This part closes the cable duct at the shoulder of an industrial robot.

Positions are forward and up from the shoulder axis, in mm, on the duct's flat joint face.
- The duct's edge runs through (−224, −155), (−300, −175), (−300, −271), (−166, −271), (−166, −223) and (34, −71), then round the axis at a radius of 48.
- The duct has M6 threads just outside that edge, at (−159, −243), (−74, −163) and (14, −96).
- A cable bundle of 14 runs with its centre up to 28 out from the joint face, and moves as the arm swings through 265°. It must not rub on an edge or be pinched.
- The cover is taken off for cable service, with the duct left in place.
- It must stand knocks from castings and tools, and keep out chips.
- Needed: 1,500 a year.

A moving cable bundle needs a smooth, deep shell, and the surroundings call for one that survives a knock. I choose a sand casting in A356 with a 5 mm wall, cast rim down over one core. The rim and the screw seats are machined.

The shell stands 52 mm out, so 47 mm is free inside for a bundle whose centre runs at 28 mm. Its sides curve over into the face, moving in by about 19 mm. The rear and the sole lean as well, so they move in by about 39 and 37 mm, and their wall thins to about 4 mm in the curve, which sand casting still fills. That leaves no sharp inner corner for the cables and gives the pattern its draft.

The threads lie outside the duct's edge, so the cover has three ears there, 12 mm thick under the M6 heads. The cable space stays free of screw posts, and a straight key reaches every screw from outside.

CAD program (CadQuery, mm):

```python
"""Shoulder cover.

x runs forward from the robot's swivel axis and z up from its mounting face; the shoulder axis lies at x = 150, z = 505.
The duct's joint face is at y = -208, and the cover stands out from it toward -y. The turret is the casting that carries the duct.
"""

import math
import cadquery as cq


def polar(radius, angle, centre=(0, 0)):
    return centre[0] + radius * math.cos(math.radians(angle)), centre[1] + radius * math.sin(math.radians(angle))


CLEARANCE = 6.6  # M6, ISO 273

SHOULDER_AT = (150, 505)  # forward of the swivel axis, above the mounting face
DRAFT = 1.5
DECK_Z = 350
TURRET_REAR = -177
TURRET_Y = (-180, 252)
DECK_EDGE = 7
CREASE_Y, FLANK_LEAN, SOLE_RISE, FACET_X, FACET_FALL = -150, 22, 20, -74, 15  # flank and facet run on over the cable duct, whose sole rises outward
DUCT_Y = (TURRET_Y[0], -200, -260)
DUCT_T = 8
COVER_WALL = 5
DUCT_R = 48
DUCT_SOLE = 224
DUCT_ANKLE = (-16, 282)
DUCT_KNEE = (184, 434)
COVER_CROWN = 22
JOINT_Y = DUCT_Y[1] - DUCT_T
DUCT_COVER_BOLTS = [(-9, 262), (76, 342), (164, 409)]
BOLT_GRIP = 12


def filleted(workplane, spots, inset=0):
    """A polygon of (x, y, radius) corners, given anticlockwise; inset moves its sides inward."""
    loop = [cq.Vector(x, y, 0) for x, y, _ in spots]
    inward = [cq.Vector(0, 0, 1).cross(b - a).normalized() for a, b in zip(loop[-1:] + loop, loop + loop[:1])]
    arcs = []
    for p, m, n, (*_, radius) in zip(loop, inward, inward[1:], spots):
        r = math.copysign(radius, m.cross(n).z)  # negative in a hollow corner
        centre = p + (m + n) * ((inset + r) / (1 + m.dot(n)))
        arcs.append([(centre - way * r).toTuple()[:2] for way in (m, (m + n).normalized(), n)])
    outline = workplane.moveTo(*arcs[-1][2])
    for start, middle, end in arcs:
        outline = outline.lineTo(*start).threePointArc(middle, end)
    return outline.close().val()


def link(workplane, a, ra, b, rb):
    """Two circles and their common tangents."""
    way = math.degrees(math.atan2(b[1] - a[1], b[0] - a[0]))
    side = math.degrees(math.acos((ra - rb) / math.dist(a, b)))
    return (
        workplane.moveTo(*polar(ra, way + side, a))
        .threePointArc(polar(-ra, way, a), polar(ra, way - side, a))
        .lineTo(*polar(rb, way - side, b))
        .threePointArc(polar(rb, way, b), polar(rb, way + side, b))
        .close()
    )


def slope(angle):
    return math.tan(math.radians(angle))


def flank_x(y):
    """The rear wall, with its draft, and beyond the crease the flank."""
    return TURRET_REAR + abs(max(y, CREASE_Y)) * slope(DRAFT) + max(CREASE_Y - y, 0) * slope(FLANK_LEAN)


def facet_z(x):
    return DECK_Z - (FACET_X - x) * slope(FACET_FALL)


def duct_heel(y):
    """The rear corners of the duct at that level: flush with the turret's facet and flank."""
    rear, sole = flank_x(y), DUCT_SOLE + (DUCT_Y[0] - y) * slope(SOLE_RISE)
    return [(rear, facet_z(rear), DECK_EDGE), (rear, sole, 14), (DUCT_ANKLE[0], sole, 10)]


DUCT_INSTEP = (FACET_X, DECK_Z)  # where the duct's upper edge begins to rise
DUCT_RISE = math.degrees(math.atan2(SHOULDER_AT[1] - DECK_Z, SHOULDER_AT[0] - FACET_X) + math.asin(DUCT_R / math.dist(DUCT_INSTEP, SHOULDER_AT)))


def duct_outline(y, inset=0):
    fall = math.degrees(math.atan2(DUCT_KNEE[1] - SHOULDER_AT[1], DUCT_KNEE[0] - SHOULDER_AT[0]) + math.acos(DUCT_R / math.dist(DUCT_KNEE, SHOULDER_AT)))
    tip = polar(DUCT_R / math.cos(math.radians(DUCT_RISE + 90 - fall) / 2), (fall + DUCT_RISE + 90) / 2, SHOULDER_AT)
    corners = [(*DUCT_INSTEP, 14), *duct_heel(y), (*DUCT_ANKLE, 14), (*DUCT_KNEE, 60), (*tip, DUCT_R - inset)]
    return filleted(cq.Workplane("XZ", origin=(0, y, 0)), corners, inset)


def cover_dome(wall=0):
    """The cover's sides curve over into its face. With wall: the room inside."""
    start, end = JOINT_Y + bool(wall), DUCT_Y[2] + wall
    curve = [(1 - math.cos(a) ** 0.8, math.sin(a) ** 0.9) for a in map(math.radians, range(0, 85, 12))]
    levels = [(start + (end - start) * rise, wall + (COVER_CROWN - wall) * (0.94 * run + 0.06 * rise)) for run, rise in curve]
    return cq.Workplane(obj=cq.Solid.makeLoft([duct_outline(y, inset) for y, inset in levels], False))


cover = cover_dome()
for spot, inward in zip(DUCT_COVER_BOLTS, (180, 127, 127)):
    joint = cq.Workplane("XZ", origin=(0, JOINT_Y, 0))
    cover = cover.union(link(joint, spot, 9, polar(9, inward, spot), 11).extrude(BOLT_GRIP + 1, taper=DRAFT))

cover = cover.cut(cover_dome(COVER_WALL))

# bolt holes, with spot faces for the heads
cover = (
    cover.copyWorkplane(cq.Workplane("XZ", origin=(0, JOINT_Y - BOLT_GRIP - 40, 0)))
    .pushPoints(DUCT_COVER_BOLTS)
    .cboreHole(CLEARANCE, 11, 40)
)

result = cover
```
